- What it does: closes the service hatch on top of a delivery drone, over the electronics.
- Datum: the tops of eight pads on a flat deck, at the aircraft's centre; x across, y aft.
- Pads: 9 mm across, 2 mm high, each with an M3 thread, at (±40, −112), (±63, −45), (±65, 45) and (±42, 118).
- Hatch: 116 mm wide, from 128 mm ahead to 124 mm aft, with rounded ends.
- Seal: sponge strip on the deck, 7.5 mm wide and 3 mm high when free. It follows the lid's edge, 0.5 mm proud of it, and should be squeezed by a third.
- Screws: M3 × 6 with a sealing ring, heads 5.7 mm across.
- A beacon, 30 mm across, stands on the centre line at y 168.
- Load: the seal's pressure only.
- Rain, strong sun. Opened at each service.
- Quantity: 300 a year.

A flat lid would hold water and bend between its screws. A shallow dome sheds rain and is stiff with a thin wall, so I mould it in ASA, 2 mm thick.

The outline is 160 mm wide, and runs from 150 mm ahead to 146 mm aft. That covers hatch and pads, and stays 7 mm clear of the beacon. A 3 mm rim carries a dome that rises another 22 mm, with its peak 30 mm aft of the centre.

The lid stops hard on the pads, so the seal is always squeezed from 3 to 2 mm, however tight the screws are. Each screw sits in a 7 mm well with a 2 mm floor. The well's wall reaches down to the pad, so the screw clamps solid plastic and doesn't pull the dome in.

The mould's gate is under the rim at one side, out of sight. The seal must be notched round its scar, so a 1.4 mm rib behind the notch gives it a face to seal on.

CAD program (CadQuery, mm):

```python
"""Canopy."""

import math
import cadquery as cq

CLEAR = {2.5: 2.9, 3: 3.4, 4: 4.5}  # ISO 273 medium
SIDES = (1, -1)


def polar(radius, angle):
    return radius * math.cos(math.radians(angle)), radius * math.sin(math.radians(angle))


WELL_D, WELL_FLOOR, WELL_WALL = 7.5, 2, 1.6
CANOPY = (80, 150, 146, 2.3, 2.8)  # half width, nose, tail, fullness ahead and aft
CANOPY_RIM, CANOPY_RISE, CANOPY_PEAK_Y, CANOPY_WALL = 3, 22, 30, 2
CANOPY_SCREWS = [(s * x, y) for x, y in ((40, -112), (63, -45), (65, 45), (42, 118)) for s in SIDES]
CANOPY_GATE_W, GATE_ROOM, GATE_RIB = 12, 0.8, (0.6, 2)  # the gasket is notched round the gate's scar, and seals on a rib behind the notch


def drafted(d, height, z=0, angle=1):
    """Bosses or core pins at the screws that are d across at z, and widen over their height."""
    wide = d / 2 + height * math.tan(math.radians(angle))
    cone = cq.Solid.makeCone(d / 2, wide, height)
    return cq.Workplane(origin=(0, 0, z)).pushPoints(CANOPY_SCREWS).eachpoint(lambda loc: cone.moved(loc), True)


def plan(z, half, nose, tail, ahead, aft, shift=0):
    """A level section of the canopy. ahead, aft: 2 is an ellipse, 5 nearly square."""
    points = []
    for k in range(40):
        cos, sin = polar(1, 9 * k)
        full, length = (aft, tail) if cos > 0 else (ahead, nose)
        r = (abs(sin) ** full + abs(cos) ** full) ** (-1 / full)
        points.append(cq.Vector(-half * r * sin, shift + length * r * cos, z))
    return cq.Wire.assembleEdges([cq.Edge.makeSpline(points, periodic=True, parameters=list(range(41)))])


def canopy_plan(z, inset=0):
    return plan(z, *(size - inset for size in CANOPY[:3]), *CANOPY[3:])


def dome(wall=0):
    half, nose, tail, ahead, aft = CANOPY
    rim = cq.Solid.makeLoft([canopy_plan(0, wall), canopy_plan(CANOPY_RIM - 0.7 * wall, wall + 0.2)], True)
    crown = cq.Solid.makeLoft([
        plan(CANOPY_RIM - 0.7 * wall + (CANOPY_RISE - 0.3 * wall) * (1 - s * s),
             *((size - wall - 0.2) * s for size in (half, nose, tail)), ahead, aft,
             CANOPY_PEAK_Y * (1 - s))
        for s in (1, 0.8, 0.6, 0.4, 0.2, 0.05)
    ])
    return cq.Workplane(obj=rim).union(crown)


def canopy_outside():
    holes = cq.Workplane().pushPoints(CANOPY_SCREWS).circle(CLEAR[3] / 2).extrude(WELL_FLOOR)
    return dome().cut(drafted(WELL_D - 0.5, 20, WELL_FLOOR)).cut(holes)


def gate_notch(more, taper):
    """The room round the gate under the canopy's rim."""
    notch = (
        cq.Sketch()
        .rect(2 * (CANOPY_WALL + GATE_ROOM + more), CANOPY_GATE_W + 2 * (GATE_ROOM + more))
        .vertices()
        .fillet(2 * GATE_ROOM + more)
    )
    return cq.Workplane(origin=(CANOPY[0], 0, 0)).placeSketch(notch).extrude(2 * CANOPY_RIM, taper=taper)


def canopy_room():
    rib = gate_notch(GATE_RIB[1], -1).cut(gate_notch(GATE_RIB[0], 1))
    return dome(CANOPY_WALL).cut(rib).cut(drafted(WELL_D - 0.5 + 2 * WELL_WALL, 20))


result = canopy_outside().cut(canopy_room())
```
